Bathers' legs are kept off a sauna stove by a slatted fence. Its two short sides end at the wall, and each needs an upright there: 600 a year.

The upright stands on a floor strip; measure heights from the strip's top. Seven level slats, 31 mm high and 12 mm thick, meet it at 54 mm and then every 79 mm up to 528 mm. Their ends stop 18 mm from the wall. The fence's top is at 595 mm. The stove's hot casing begins 51 mm from the slats' centreline.

Behind the wall's 12 mm boards is a 20 mm frame, but at one of the two places it has timber only below 111 mm and above 384 mm. One design should suit both. The outside of the wall must stay unmarked.

A stumbling bather may fall against the fence. The wood nearby gets hot and dry, then wet.

The post is a 28 mm square of cedar, 595 mm long with rounded edges. At that size it stays at least 37 mm from the casing and still has depth for proper joints.

Seven mortises, 31.2 x 12.2 mm and 10 mm deep, take the slat ends. Their 3 mm corner radii match slats with rounded edges, so they are routed and need no squaring. A slat that is pushed sideways bears on wood and doesn't rely on glue alone.

Two screws fix the post to the wall, at 93.5 and 488.5 mm. Both heights lie midway between slats, and both have frame timber behind them at either place. A screw at mid-height would find only boards at one of them. The holes are 4.5 mm and countersunk, so no hot head stands proud. A 4 x 55 mm screw passes the post and the board and goes 15 mm into the frame, 5 mm short of the outer boards.

CAD program (FreeCAD, mm):

```python
"""Guard wall post. It stands on the floor strip; x = 0 is the middle slat."""

import FreeCAD as App
import Part
from FreeCAD import Vector

SILL_H = 55
FIT = 0.2
EASE = 3  # edges that a hand meets
STRIP = (20, 13)
GUARD_TOP = 650
GUARD_POST = (48, 28)
GUARD_SLAT, GUARD_PITCH, GUARD_COUNT, GUARD_HOUSED = (31, 12), 79, 7, 10
GUARD_Z = [(k - (GUARD_COUNT - 1) / 2) * GUARD_PITCH for k in range(GUARD_COUNT)]
GUARD_SCREWS = [-2.5 * GUARD_PITCH, 2.5 * GUARD_PITCH]

length = GUARD_TOP - SILL_H
half = GUARD_POST[1] / 2

post = Part.makeBox(
    length, GUARD_POST[1], GUARD_POST[1], Vector((STRIP[1] - length) / 2, -half, -half)
)
post = post.makeFillet(EASE, [e for e in post.Edges if e.BoundBox.XLength > 1])

mortises = []
for x in GUARD_Z:
    width, height = GUARD_SLAT[0] + FIT, GUARD_SLAT[1] + FIT
    mortise = Part.makeBox(
        width, height, GUARD_HOUSED, Vector(x - width / 2, -height / 2, half - GUARD_HOUSED)
    )
    upright = [e for e in mortise.Edges if e.BoundBox.ZLength > 1]
    mortises.append(mortise.makeFillet(EASE, upright))

screws = []
for x in GUARD_SCREWS:
    screws.append(Part.makeCylinder(4.5 / 2, GUARD_POST[1], Vector(x, 0, -half)))
    # 90 degree countersink, as deep as its radius
    screws.append(Part.makeCone(0, 8 / 2, 8 / 2, Vector(x, 0, half - 8 / 2)))

result = post.cut(mortises).cut(screws)
Part.show(result)
```
